- Carries and turns one half of a pool cleaner's roller brush, always under water.
- Datum: the machine's middle plane; lengths run outward along the brush's axis.
- Middle support: a plain bore, 5.7 mm across, up to 6.7 mm. The other half's shaft enters it from the far side.
- Brush core: a seat for an 8 mm shaft with a flat 3 mm from the axis, from 7 to 25 mm.
- Drive pinion: the same seat from 122 to 133 mm, then a 2.5 mm wall with a hole for an M4 x 10 screw.
- With the wheel off, shaft and pinion must pull out sideways together.
- 80 rpm; 0.3 N m in use, 1.1 N m if the brush jams.
- 60,000 a year, in chlorinated or salt water.

Stainless 316 suits the water, and 8 mm ground bar already has the diameter that core and pinion want. Only the ends are turned, and then one flat is milled.

The flat runs the whole length, 3 mm from the axis. The inner journal is 5.5 mm across, a radius of 2.75 mm, so the flat passes over it and the journal stays round. One cut thus serves core and pinion and keeps their two seats in line.

The journal starts 0.5 mm from the middle plane, so two shafts in one bore keep 1 mm apart.

A jam at 1.1 N m puts about 11 MPa of shear into a full 8 mm section, and somewhat more with the flat; the steel hardly notices. The outer end has an M4 thread 10 mm deep, of which the pinion's screw uses 7.5 mm. The screw only holds the pinion on, and the flat takes the torque.

CAD program (FreeCAD, mm):

```python
"""Brush shaft."""

import FreeCAD as App
import Part
from FreeCAD import Vector

SHAFT_D, SHAFT_FLAT, SHAFT_END_Y = 8, 3, 133  # the flat lies 3 from the axis

JOURNAL_D = 5.5
JOURNAL_TO = 7
BRUSH_SHAFT_FROM, SHAFT_TAP, SHAFT_TAP_HOLE = 0.5, 10, 13

r, j = SHAFT_D / 2, JOURNAL_D / 2

journal = Part.makeCylinder(j, JOURNAL_TO - BRUSH_SHAFT_FROM, Vector(0, 0, BRUSH_SHAFT_FROM))
foot = [e for e in journal.Edges
        if isinstance(e.Curve, Part.Circle) and abs(e.CenterOfMass.z - BRUSH_SHAFT_FROM) < 1e-4]
journal = journal.makeChamfer(0.5, foot)

shaft = Part.makeCylinder(r, SHAFT_END_Y - JOURNAL_TO, Vector(0, 0, JOURNAL_TO))
shaft = shaft.makeChamfer(0.5, [e for e in shaft.Edges if isinstance(e.Curve, Part.Circle)])
shaft = shaft.fuse(journal).removeSplitter()

flat = Part.makeBox(r + 1 - SHAFT_FLAT, 2 * r, SHAFT_END_Y, Vector(SHAFT_FLAT, -r, 0))
shaft = shaft.cut(flat)

tap = Part.makeCylinder(2, SHAFT_TAP, Vector(0, 0, SHAFT_END_Y - SHAFT_TAP))
drill = Part.makeCylinder(1.65, SHAFT_TAP_HOLE, Vector(0, 0, SHAFT_END_Y - SHAFT_TAP_HOLE))
drill_tip = Part.makeCone(0, 1.65, 0.6, Vector(0, 0, SHAFT_END_Y - SHAFT_TAP_HOLE - 0.6))
shaft = shaft.cut(tap).cut(drill).cut(drill_tip)

result = shaft.removeSplitter()
Part.show(result)
```
